We need the lower half of a greased gearbox. Datum: robot centre, z from the glass.

- Cover: joint at z 28.5; 2.5 mm pegs at (52.5,94.5) and (-20.5,52.5); screws, 2.9 mm, at (-25.5,57), (-13.5,103.5), (53.5,88), onto chassis bosses at z 26.9.
- Cover's inside outline at the joint, with 1.4 mm walls round it: radius 25.9 about (0,75), 16.6 about (8.55,104.38) and 14.2 about (27.48,96.5), joined with a worm tunnel 8.9 mm wide at x 43, y 83.6 to 111.2.
- Chassis floor: z 18 to 20, with locating holes 16.7 across at (0,75) and 7.2 at (8.55,104.38).
- Output (0,75): bush 8 x 12 x 8 mm, its 16 x 2 flange below z 18; about 70 N radial, 15 N upward. Gear radius 25.2 from z 22.2, hollow inside radius 20.4 up to z 26.3. A washer at z 25 catches the shaft.
- Pins, 4 mm, pressed into the cover at their tops: (8.55,104.38) from z 17.2, pinion from z 22.1; (27.48,96.5) from z 22.2, pinion from z 29.5.
- Worm bearing, 7 x 3 mm: x 43, z 37, y 106 to 109, open below.
- Cover at x 43: solid foot of the motor tab, 8 mm wide, down to z 25.5, y 80.5 to 83.6; driver notch, 6 mm wide, up to z 32, y 111 to 112.5.

100,000 a year.

The bush takes about 70 N, so it needs a deep seat in a floor with little height. I put it in a boss that rises into the output gear's hollow to z 25, braced by six ribs. The boss' top leaves a lip over the bush, and the catching washer rests there.

Below, the same boss is 16.5 mm across and enters the chassis hole; the middle pin's boss enters the other. Together they place the gearbox, and the screws only clamp it.

Pin seats are 4.06 mm for 4 mm pins, a slip fit, because the pins are held in the cover. One peg enters a round hole and the far one a slot, so small errors in distance don't bind.

A post with a hollowed top closes the bearing's pocket from below, a tongue shuts the driver notch, and a notch takes the tab's foot. Glass-filled nylon, injection moulded with 1.4 mm walls, is stiff enough for the bush and stands the grease.

CAD program (build123d, mm):

```python
"""Gearbox tray. Two pegs place it on the cover; the bosses of bush and middle pin place it in the chassis."""

import math
from build123d import *

WALL = 2
RIB_DRAFT = 0.6
ROOT_R = WALL / 4
CLOSE_R = WALL / 8
PAD_Y = 75
OUTWARD = (Align.MIN, Align.CENTER)


def slope(angle):
    return math.tan(math.radians(angle))


def polar(r, angle):
    return r * math.cos(math.radians(angle)), r * math.sin(math.radians(angle))


BASE_Z = 18
CLEAR_D = 3.3
MOTOR_X, MOTOR_Y, MOTOR_Z = 43, 80.5, 37
WORM_MODULE = 0.7
WORM_STARTS = 2
WORM_PITCH_D = 5.8
LEAD_ANGLE = math.degrees(math.asin(WORM_STARTS * WORM_MODULE / WORM_PITCH_D))
WORM_LEAD = math.pi * WORM_PITCH_D * slope(LEAD_ANGLE)
WORM_Y = MOTOR_Y + 3
WORM_MESH = 13
WORM_SHOULDER = 22.5
WORM_L = 27.2
BEARING = dict(bore=3, inner=4.3, outer=4.65, outside=7, width=3)
CLUSTER_TEETH = 35
FIRST_MODULE, FIRST_PINION, MIDDLE_TEETH = 0.8, 13, 38
LAST_MODULE, LAST_PINION, GEAR_TEETH = 1, 12, 49
SWELL = 0.1  # the nylon gear grows in damp air
CLUSTER_PITCH_D = CLUSTER_TEETH * WORM_LEAD / WORM_STARTS / math.pi
FIRST_CENTRES = FIRST_MODULE * (FIRST_PINION + MIDDLE_TEETH) / 2 + SWELL
LAST_CENTRES = LAST_MODULE * (LAST_PINION + GEAR_TEETH) / 2 + SWELL
PAD_AT, CLUSTER_AT = (0, PAD_Y), (MOTOR_X - (CLUSTER_PITCH_D + WORM_PITCH_D) / 2, WORM_Y + WORM_MESH)
TRAIN_SPAN = math.dist(PAD_AT, CLUSTER_AT)
LAST_ANGLE = math.degrees(math.acos(CLUSTER_AT[0] / TRAIN_SPAN) + math.acos((TRAIN_SPAN**2 + LAST_CENTRES**2 - FIRST_CENTRES**2) / (2 * TRAIN_SPAN * LAST_CENTRES)))
MIDDLE_AT = (polar(LAST_CENTRES, LAST_ANGLE)[0], PAD_Y + polar(LAST_CENTRES, LAST_ANGLE)[1])
CLUSTER = dict(at=CLUSTER_AT, foot=29.5, web=34.9, top=39.4, rim=9.8, pin=22.2)
MIDDLE = dict(at=MIDDLE_AT, foot=22.1, web=29.8, top=34.3, rim=11.9, pin=17.2)
HUB_D = 7
END_PLAY = 0.2
GEAR_Z, GEAR_W, GEAR_HUB_D, GEAR_RIM_R = 22.2, 7, 14.5, 20.4
PIN_D = 4
PIN_SLIP = 0.06
LOWER_BUSH = dict(bore=8, outside=12, length=8, flange=16)
BUSH_FLANGE_T, BUSH_PRESS, BUSH_BOSS_D, BUSH_BOSS_Z, UPPER_BUSH_Z = 2, 0.09, 16.5, 25, 31.9
CASE_WALL, CASE_FLOOR_Z, SPLIT_Z, CASE_PLAY, ROOF_PLAY = 1.4, 21.7, 28.5, 0.1, 0.6
GEAR_ROOM, MIDDLE_ROOM, CLUSTER_ROOM = (PAD_AT, 25.9, GEAR_Z + GEAR_W), (MIDDLE_AT, 16.5, MIDDLE["top"]), (CLUSTER_AT, 14.1, CLUSTER["top"])  # centre, radius, top of the gear
HUB_ROOM_D, CASE_CORNER = GEAR_HUB_D + 1.5, CASE_WALL / 2
TAB_T = 3.1
TAB_Z = (25.5, 48.5)
TUNNEL_W, TUNNEL_Y, TUNNEL_Z = 8.6, (MOTOR_Y + TAB_T + 0.13, WORM_Y + WORM_L + 0.4), MOTOR_Z + 4
POCKET_PLAY = 0.03
POST_Z = 34.3
DRIVER_W, DRIVER_Z = 6, 32
CASE_EARS = [(-25.5, 57, 35), (-13.5, 103.5, -65), (53.5, 88, 180)]  # place, and the way to the case
CASE_PEGS = [(52.5, 94.5, 180), (-20.5, 52.5, 45)]  # the first enters a hole, the far one a slot
CASE_EAR_D, CASE_EAR_T, PEG_D, PEG_PLAY, PEG_SLOT = 7.2, 1.6, 2.5, 0.15, 0.4


def turned(*points):
    """A solid of revolution about z from (r, z) corners."""
    with BuildPart() as solid:
        with BuildSketch(Plane.XZ):
            Polygon(*points, align=None)
        revolve(axis=Axis.Z)
    return solid.part


def peg(d, root, tip, draft=RIB_DRAFT):
    """A boss or a core pin along z, d across at its tip."""
    return turned((0, root), (d / 2 + abs(tip - root) * slope(draft), root), (d / 2, tip), (0, tip))


def blade(length, width, root, tip, draft=RIB_DRAFT):
    """A rib or a core blade along z with these sizes at its tip."""
    grow = 2 * abs(tip - root) * slope(draft)
    with BuildPart() as solid:
        with BuildSketch(Plane.XY.offset(root)):
            Rectangle(length + grow, width + grow)
        with BuildSketch(Plane.XY.offset(tip)):
            Rectangle(length, width)
        loft(ruled=True)
    return solid.part


def inside_corners(solid, z=None):
    """The edges along which two faces meet in a sharp inside corner; with z, those that lie at that height."""
    normals, corners = {}, []
    for face in solid.faces():
        for edge in face.edges():
            if z is None or all(abs((edge @ share).Z - z) < 0.01 for share in (0, 0.5, 1)):
                normal = face.normal_at(edge @ 0.5)
                if edge in normals and normal.cross(normals[edge]).dot(edge % 0.5) < -0.3:
                    corners.append(edge)
                normals[edge] = normal
    return corners


def domed(solid, radius, end=-1):
    """The solid with the edges of its top face rounded, or with end = 0 those of its foot."""
    with BuildPart() as body:
        add(solid)
        fillet(body.faces().sort_by(Axis.Z)[end].edges(), radius)
    return body.part


def ears(places, d):
    """Lugs at (x, y, way), each reaching along its way to what carries it."""
    with BuildSketch() as lugs:
        with Locations(*[Location((x, y), way) for x, y, way in places]):
            Circle(d / 2)
            Rectangle(d, d, align=OUTWARD)
    return lugs.sketch


def gear_rooms(grow, lower=False):
    """The rooms of gears and worm over the gearbox's split, or under it; or the skin that lies grow outside them."""
    end = lambda roof: CASE_FLOOR_Z - grow if lower else roof + grow
    corner, tip = CASE_CORNER + grow, 0 if lower else -1
    with BuildPart() as tunnel:  # square at the motor's end, where the worm comes in
        with Locations((MOTOR_X, sum(TUNNEL_Y) / 2)):
            add(blade(TUNNEL_W + 2 * grow, TUNNEL_Y[1] - TUNNEL_Y[0] + 2 * grow, SPLIT_Z, end(TUNNEL_Z)))
        fillet([edge for edge in tunnel.edges() if edge.center().Y > TUNNEL_Y[0] + 1 and abs(edge.center().Z - SPLIT_Z) > 1], corner)
    with BuildPart() as rooms:
        for at, radius, top in (GEAR_ROOM, MIDDLE_ROOM, CLUSTER_ROOM):
            with Locations(at):
                add(domed(peg(2 * (radius + grow), SPLIT_Z, end(top + ROOF_PLAY)), corner, tip))
        add(tunnel.part)
        if not lower:
            with Locations(PAD_AT):
                add(domed(peg(HUB_ROOM_D + 2 * grow, SPLIT_Z, UPPER_BUSH_Z + grow), CASE_CORNER + grow / 4))
    return rooms.part


def seat(d, mouth, bottom, lead_in=0.3):
    """A blind bore without draft, chamfered at its mouth."""
    return turned((0, mouth), (d / 2 + lead_in, mouth), (d / 2, mouth + math.copysign(lead_in, bottom - mouth)), (d / 2, bottom), (0, bottom))


def bush_seat():
    """The lip over the bush carries the washer that catches the shaft when the robot is pulled off the glass."""
    with BuildPart() as bore:
        with Locations(PAD_AT):
            add(seat(LOWER_BUSH["outside"] - BUSH_PRESS, BASE_Z, BASE_Z - BUSH_FLANGE_T + LOWER_BUSH["length"] + 0.1, 0.5))
            add(peg(LOWER_BUSH["bore"] + 0.4, BASE_Z, BUSH_BOSS_Z, 0))
    return bore.part


def tab_way():
    """The notch in the tray for the foot of the motor's tab."""
    with BuildPart() as way:
        with Locations((MOTOR_X, TUNNEL_Y[0] - CASE_WALL / 2)):
            add(blade(TUNNEL_W - 0.4, 2 * CASE_WALL, SPLIT_Z, TAB_Z[0] - CASE_PLAY, 3))
    return way.part


under_z, rib_end = CASE_FLOOR_Z - CASE_WALL, GEAR_RIM_R - 1.5
(x0, y0, _), (x1, y1, _) = CASE_PEGS
with BuildPart() as post:  # shuts the bearing's pocket
    with Locations((MOTOR_X, WORM_Y + WORM_SHOULDER + BEARING["width"] / 2)):
        add(blade(BEARING["outside"] - 0.6, BEARING["width"] - 0.8, CASE_FLOOR_Z, POST_Z))
        with Locations((0, 0, MOTOR_Z)):
            Cylinder((BEARING["outside"] + POCKET_PLAY) / 2, BEARING["width"], rotation=(90, 0, 0), mode=Mode.SUBTRACT)
with BuildPart() as tray:
    add(gear_rooms(CASE_WALL, lower=True))
    with BuildSketch(Plane.XY.offset(SPLIT_Z)):
        add(ears(CASE_EARS + CASE_PEGS, CASE_EAR_D))
    extrude(amount=-CASE_EAR_T)
    fillet(inside_corners(tray, SPLIT_Z - CASE_EAR_T), CLOSE_R)
    add(gear_rooms(0, lower=True), mode=Mode.SUBTRACT)
    add(tab_way(), mode=Mode.SUBTRACT)
    add(post.part)
    with Locations((MOTOR_X, TUNNEL_Y[1] + CASE_WALL / 2 + 0.08)):
        add(blade(DRIVER_W - CASE_PLAY, CASE_WALL - 0.1, SPLIT_Z, DRIVER_Z - CASE_PLAY))
    with Locations(PAD_AT):
        add(peg(BUSH_BOSS_D, CASE_FLOOR_Z, BUSH_BOSS_Z))
        add(peg(BUSH_BOSS_D, under_z, BASE_Z, 0))
        with PolarLocations((BUSH_BOSS_D / 2 - 1 + rib_end) / 2, 6):
            add(domed(blade(rib_end - BUSH_BOSS_D / 2 + 1, 1, CASE_FLOOR_Z, BUSH_BOSS_Z - 0.7), CLOSE_R))
    with Locations(MIDDLE_AT):
        tip_z = MIDDLE["pin"] - END_PLAY - 1.2
        add(turned((0, under_z), (HUB_D / 2, under_z), (HUB_D / 2, BASE_Z), (HUB_D / 2 - 0.4, tip_z), (0, tip_z)))
    with Locations(CLUSTER_AT):
        add(peg(HUB_D, CASE_FLOOR_Z, CLUSTER["foot"] - END_PLAY))
    for at, reach in ((PAD_AT, GEAR_RIM_R), (MIDDLE_AT, HUB_D), (CLUSTER_AT, HUB_D)):
        fillet([edge for edge in inside_corners(tray) if math.dist(tuple(edge.center())[:2], at) < reach], ROOT_R)
    add(bush_seat(), mode=Mode.SUBTRACT)
    with Locations(MIDDLE_AT):
        add(peg(HUB_D, CASE_FLOOR_Z, MIDDLE["foot"] - END_PLAY))
    for gear in (CLUSTER, MIDDLE):
        with Locations(gear["at"]):
            add(seat(PIN_D + PIN_SLIP, gear["foot"] - END_PLAY, gear["pin"] - END_PLAY), mode=Mode.SUBTRACT)
    with BuildSketch(Plane.XY.offset(SPLIT_Z)):
        with Locations(*[ear[:2] for ear in CASE_EARS]):
            Circle(CLEAR_D / 2)
        with Locations((x0, y0)):
            Circle((PEG_D + PEG_PLAY) / 2)
        with Locations((x1, y1)):
            SlotCenterToCenter(PEG_SLOT, PEG_D + PEG_PLAY, rotation=math.degrees(math.atan2(y1 - y0, x1 - x0)))
    extrude(amount=-CASE_EAR_T, mode=Mode.SUBTRACT)

result = tray.part
```
